The rocking front axle of a farm cart slides onto a fixed pin from the front. Something must keep it there, yet let it rock 5 degrees each way.

The pin's end face is the datum. The pin is 29.92 mm in diameter and has an M10 thread in its centre, 22 mm deep. A bronze bush flange, 46 mm outside and 30 mm inside, with both edges of its face chamfered 0.6 mm, ends 0.3 mm behind the datum and turns with the axle. When the front wheels pull at their peak, the axle pushes forward with 2.0 kN. The spot is open to mud and crop stems. A mechanic must be able to take the axle off with hand tools. We need 50 a year.

A plain disc screwed to the pin does this. It seats on the pin's end face, so the 0.3 mm in front of the bush stays free however hard the screw is tightened.

At 52 mm the disc covers the 46 mm flange with 3 mm to spare all round. The 2.0 kN then spreads over the ring between the chamfers, from 31.2 to 44.8 mm, 812 mm², at about 2.5 MPa. Thickness is 7 mm. An M10 countersunk head needs a cone 5.7 mm deep, so 1.3 mm of straight hole remains under it and the head finishes flush, with nothing to catch stems.

It is turned from S235 bar, parted off and countersunk. The rocking flange drags on the disc, first one way and then the other: 2.0 kN at a friction of 0.2 and a mean radius of 19 mm make 7.6 N m. That could work a lone screw loose and let the axle off the pin, so the screw takes medium-strength thread locker. A hexagon key is still enough to take the cap off.

CAD program (CadQuery, mm):

```python
"""Pivot cap."""

import cadquery as cq

result = (
    cq.Workplane("XY")
    .circle(52 / 2)
    .extrude(7)
    .faces("|Z")
    .edges()
    .chamfer(0.5)
    .faces(">Z")
    .workplane(origin=(0, 0, 7))
    .cskHole(11, 22.4, 90)
)
```
